The elbow axle of a prosthetic arm swings through 125° in two aluminium cheeks, each 5 mm thick with an 18 mm bore. Its ground steel journals measure 15.88 mm. On each side a shoulder that turns with the axle stands 1.6 mm outside the cheek's outer face, and the pair of bearings must also locate the axle endways. While the arm swings the load is small. When the elbow is locked under full load, the worse bearing takes 4.9 kN standing still. It shares a traction grease with the lock, and no other lubricant may get in. We build 500 arms a year, with two bearings in each.

4.9 kN on a bearing this short rules out a soft plastic liner. Phosphor bronze suits slow swinging on a ground steel journal, and it runs in the lock's own grease, so it brings in no second lubricant.

The bush is 6.5 mm long, of which about 5.8 mm bears between the chamfers. On a 16 mm bore that is 53 MPa, carried at rest.

Its seat is 18.04 mm, a 0.04 mm press in the cheek, with a short lead-in at the end that enters first. The bore leaves 0.12 mm on the journal, so it still runs after the press has closed it slightly.

A 22 mm flange, 1.5 mm thick, lies on the cheek's outer face and ends 0.1 mm short of the turning shoulder. Two of them locate the axle endways. Seat and bore are turned in one chucking, which keeps them concentric.

The model, in CadQuery:

```python
"""Elbow bush."""

import cadquery as cq

CHEEK = 5
BUSH_D, BUSH_FLANGE, BUSH_PRESS = 18, (22, 1.5), 0.04
AXLE_D = 16

(flange, thick), bore, seat = BUSH_FLANGE, AXLE_D / 2, (BUSH_D + BUSH_PRESS) / 2
bush = (
    cq.Workplane("XZ")
    .polyline([
        (bore + 0.3, thick), (flange / 2, thick), (flange / 2, 0), (seat, 0),
        (seat, 0.3 - CHEEK), (BUSH_D / 2 - 0.2, -CHEEK),
        (bore + 0.4, -CHEEK), (bore, 0.4 - CHEEK), (bore, thick - 0.3),
    ])
    .close()
    .revolve(360, (0, 0, 0), (0, 1, 0))
)

result = bush
```
